- A kart's front wheel is steered through this lever, which stands out ahead of the upright steering pivot.
- Datum: the pivot's axis at the lever's underside; x ahead, z up.
- Pivot barrel: round steel, 26 mm in diameter, to which the lever is permanently joined.
- Wheel spindle: 18 mm in diameter, leaves the barrel sideways with its axis 6.5 mm below the datum. The lever must not touch it.
- Ball joint: housing 20 mm in diameter, pressed in from below over a 12 mm length; centre at x = 65.
- Worst load: 3.6 kN sideways and 0.9 kN up or down at the ball, when the driver forces a blocked wheel.
- Splash water and grit.
- 100 a year.

A sideways force on a short lever asks for width in the plane of steering. I cut the arm from 12 mm S355 plate, 26 mm wide like the barrel, and weld it on. At the barrel the sideways force gives 3.6 kN × 52 mm / 1,352 mm³ = 138 MPa, and the vertical one adds 0.9 kN × 52 mm / 624 mm³ = 75 MPa.

The root is cut to a 26.2 mm circle so that it fits round the barrel. The plate starts 8 mm ahead of the axis, which leaves 1.3 mm to the spindle when the weld underneath is finished flush.

It therefore meets the barrel over only 21 mm of its width, and the weld there is the weakest place. Fillets of 4 mm throat above and below would see 3.6 kN × 57 mm / 588 mm³ = 349 MPa from the sideways force alone, which is too much for them. So the root's top and bottom edges are bevelled by 5 mm, with a 2 mm land between them, and the weld goes through the full 12 mm. It then sees 3.6 kN × 57 mm / 882 mm³ + 0.9 kN × 57 mm / 504 mm³ = 334 MPa at worst, just under the 355 MPa at which S355 yields.

The 12 mm thickness gives the ball housing its full seat. A 28 mm eye leaves 4 mm of wall round it. The bore is reamed 0.03 mm under 20 mm for the press fit, and only after welding, because weld heat would pull it out of round. Zinc plating follows, with the bore plugged: 0.008 mm of zinc on its wall would tighten the press fit by half.

The model, in build123d:

```python
"""Steering arm."""

from collections import namedtuple
from build123d import *

Z = Vector(0, 0, 1)
LEAD_IN = 0.4
PIN_PRESS = 0.03
PITCH = {3: 0.5, 4: 0.7, 5: 0.8, 6: 1, 8: 1.25, 10: 1.5, 12: 1.75}
TAP_DRILL = {3: 2.5, 4: 3.3, 5: 4.2, 6: 5, 8: 6.8, 10: 8.5, 12: 10.2}
Drilling = namedtuple("Drilling", "kind at along d depth sink through")


def reamed(at, along, d, depth, through=True):
    return Drilling("ream", Vector(at), Vector(along), d, depth, d + 2 * LEAD_IN, through)


BARREL_D = 26
STEER_ARM = 65
STEER_ARM_T = 12
STEER_ARM_W = BARREL_D
STEER_EYE = 28
ROOT_BEVEL = 5  # above and below, for a weld through the full thickness
OUTER_JOINT_D = 20


def outline(points, plane=Plane.XY):
    """A face through corners (u, v), or (u, v, radius) where they are rounded."""
    if sum(a[0] * b[1] - b[0] * a[1] for a, b in zip(points, [*points[1:], points[0]])) < 0:
        points = points[::-1]
    with BuildSketch() as sketch:
        Polygon(*[p[:2] for p in points], align=None)
        for u, v, r in (p for p in points if len(p) == 3):
            fillet(sketch.vertices().sort_by_distance((u, v, 0))[0], r)
    return plane * sketch.sketch.face()


def rectangle(u0, u1, v0, v1, r=0):
    return [(u, v, r) if r else (u, v) for u, v in ((u0, v0), (u1, v0), (u1, v1), (u0, v1))]


def boss(at, along, d, length, mode=Mode.ADD):
    with Locations(Plane(Vector(at), z_dir=along)):
        Cylinder(d / 2, length, align=(Align.CENTER, Align.CENTER, Align.MIN), mode=mode)


def bore(at, along, d, depth):
    boss(at, along, d, depth, Mode.SUBTRACT)


def drill(holes):
    for h in holes:
        bore(h.at, h.along, h.d, h.depth)
        if h.kind == "tap" and not h.through:
            bore(h.at, h.along, TAP_DRILL[h.d], h.depth + 2 * PITCH[h.d])
        if h.sink:
            with Locations(Plane(h.at, z_dir=h.along)):
                Cone(h.sink / 2, h.d / 2 - 0.2, (h.sink - h.d) / 2 + 0.2, align=(Align.CENTER, Align.CENTER, Align.MIN), mode=Mode.SUBTRACT)


STEERING_ARM_HOLES = [reamed((STEER_ARM, 0, 0), Z, OUTER_JOINT_D - PIN_PRESS, STEER_ARM_T)]

with BuildPart() as part:
    extrude(outline(rectangle(8, STEER_ARM, -STEER_ARM_W / 2, STEER_ARM_W / 2)), STEER_ARM_T)
    boss((STEER_ARM, 0, 0), Z, STEER_EYE, STEER_ARM_T)
    bore((0, 0, 0), Z, BARREL_D + 0.2, STEER_ARM_T)
    for z, way in ((0, Z), (STEER_ARM_T, -Z)):
        with Locations(Plane(Vector(0, 0, z), z_dir=way)):
            Cone(BARREL_D / 2 + 0.1 + ROOT_BEVEL, BARREL_D / 2 - 0.1, ROOT_BEVEL + 0.2, align=(Align.CENTER, Align.CENTER, Align.MIN), mode=Mode.SUBTRACT)
    drill(STEERING_ARM_HOLES)

result = part.part
```
